The motor that turns a toy's turret needs its first gear.

- Shaft: 1 mm diameter, knurled. 4.4 mm of it stands free inside the gear case.
- Mating gear: 28 teeth, module 0.5, 20° pressure angle, profile shift -0.35, glass-filled nylon. Centre distance 9.5 mm. Its teeth are 2.8 mm wide, and begin level with the shaft's tip.
- Ratio of this stage: 2.8:1.
- Speed up to 14,000 rpm; torque up to 1 mN m, in both directions.
- It must stay on the shaft without a screw or glue, and run quietly in a living room.
- Greased at assembly, never serviced.
- 30,000 a year.

The ratio of 2.8 against 28 teeth gives ten teeth. So few would be undercut at 20°, so I shift the profile by +0.35, which removes most of the undercut. The mating gear's -0.35 keeps the centre distance at 9.5 mm.

Torque is tiny: 1 mN m at 2.5 mm radius is 0.4 N on a tooth. That leaves noise and wear to choose the material. Acetal runs quietly against filled nylon, and moulding suits 30,000 a year better than cutting each gear.

The face is 3.8 mm wide. It covers the mating 2.8 mm with 1 mm to spare for the motor's position, and fits the 4.4 mm of free shaft. The bore is 0.98 mm, a press fit over the whole 3.8 mm, helped by the knurl. About 1.5 mm of plastic remains between bore and tooth root to hold that press.

The model, in build123d:

```python
"""Pan motor pinion."""

import math
from build123d import *

SIDES = (-1, 1)
FINE, SHIFT, BACKLASH = 0.5, 0.35, 0.07  # module, profile shift and play of the fine gears
PINION_TEETH = 10
PINION_FACE = 3.8
N30_SHAFT = 1


def polar(radius, angle, about=(0, 0)):
    return (about[0] + radius * math.cos(math.radians(angle)), about[1] + radius * math.sin(math.radians(angle)))


def flank(module, teeth, shift, backlash, addendum=1.0):
    """Radii and half angles of a 20 degree involute tooth, from its root to its tip."""
    pitch, pressure = module * teeth / 2, math.radians(20)
    base, root, tip = pitch * math.cos(pressure), pitch - module * (1.25 - shift), pitch + module * (addendum + shift)
    half = (module * (math.pi / 2 + 2 * shift * math.tan(pressure)) - backlash) / (2 * pitch) + math.tan(pressure) - pressure
    start = root if root > base - 0.2 * module else base
    radii = [root] * (start > root) + [start, (start + tip) / 2, tip]
    slopes = [math.acos(min(base / r, 1)) for r in radii]
    return [(r, math.degrees(half - math.tan(a) + a)) for r, a in zip(radii, slopes)]


def gear(module, teeth, shift, backlash, present=None):
    """A spur gear with a tooth on +x. A sector has only the first teeth, counted anticlockwise."""
    side, edges, ends = flank(module, teeth, shift, backlash, 0.85 if shift > 0 else 1), [], []
    for k in range(present or teeth):
        rise, fall = ([polar(r, k * 360 / teeth + way * a) for r, a in side] for way in SIDES)
        for points in (rise, fall):
            edges += [Edge.make_three_point_arc(*points[-3:]), *(Edge.make_line(*points[:2]) for _ in points[3:])]
        edges.append(Edge.make_line(rise[-1], fall[-1]))
        ends.append((rise[0], fall[0]))
    edges += [Edge.make_line(a[1], b[0]) for a, b in zip(ends, ends[1:])]
    back = polar(side[0][0], 180 + 180 * (len(ends) - 1) / teeth)
    edges.append(Edge.make_three_point_arc(ends[-1][1], back, ends[0][0]) if present else Edge.make_line(ends[-1][1], ends[0][0]))
    face = Face(Wire(edges))
    return face if face.normal_at().Z > 0 else -face


def fine_gear(teeth):
    return gear(FINE, teeth, SHIFT if teeth == PINION_TEETH else -SHIFT, BACKLASH / 2)


shaft = N30_SHAFT

with BuildPart() as pinion:
    extrude(fine_gear(PINION_TEETH), amount=PINION_FACE)
    Hole(0.49 * shaft)

result = pinion.part
```
